12,000 end pieces a year are needed for the landing skids of a 2.5 kg drone, which comes down on concrete, gravel and wet roofs. Each goes on the open end of a straight carbon tube, 10 mm outside and 186 mm long, whose middle carries a joint 12.6 mm in diameter that must stay off flat ground. A hard landing can put a whole leg's 250 N on one end, and the piece must stay on by itself yet be replaceable by hand.

Carbon tube splinters when its edge strikes concrete, so the end needs something soft that is also the craft's foot. EPDM rubber grips wet surfaces and stands weather. It is pressed in a two-part mould that parts at the open end.

The cap is 18 mm across, so the tube's axis rides 9 mm up and the 12.6 mm joint clears flat ground by 2.7 mm. At rest 14 mm would do, with a gap of 0.7 mm. But when a hard landing's 250 N falls on both ends alike, 125 N on each bends the tube (8 mm inside, about 100 GPa) by 0.7 mm over the 78 mm from joint to cap, and would squeeze the rubber of a 14 mm cap by nearly 1 mm more: the joint would strike the ground. The 18 mm cap has thicker rubber, which gives more: with the bending some 2.1 mm, so that 0.6 mm of the gap is left. Its bore is 9.4 mm: on the 10 mm tube it stretches by 6 %, and that grip over 13 mm of length holds it without glue.

Four millimetres of solid rubber close the end. The outer edge is rounded by 5 mm, so it slides over a ridge where a square edge would catch. The rounding leaves over 3.5 mm of rubber over the tube's sharp rim, where a 14 mm cap would have only about 2 mm. Toward the mouth the outside tapers to 16.4 mm.

The part in CadQuery (millimetres):

```python
"""Skid cap."""

import cadquery as cq

SKID_D = 10
SKID_CAP_D, SKID_CAP_L, SKID_CAP_END = 18, 17, 4  # so wide that the skid's joint stays off the ground in a hard landing

SKID_CAP_BORE = SKID_D - 0.6  # stretched 6 %

cap = (
    cq.Workplane("XZ")
    .polyline([
        (SKID_CAP_BORE / 2, 0),
        (SKID_CAP_D / 2 - 0.8, 0),
        (SKID_CAP_D / 2, SKID_CAP_L - SKID_CAP_END - 4),
        (SKID_CAP_D / 2, SKID_CAP_L),
        (0, SKID_CAP_L),
        (0, SKID_CAP_L - SKID_CAP_END),
        (SKID_CAP_BORE / 2, SKID_CAP_L - SKID_CAP_END),
    ])
    .close()
    .revolve(360, (0, 0, 0), (0, 1, 0))
    .faces(">Z")
    .edges("%CIRCLE")
    .fillet(5)
)

result = cap
```
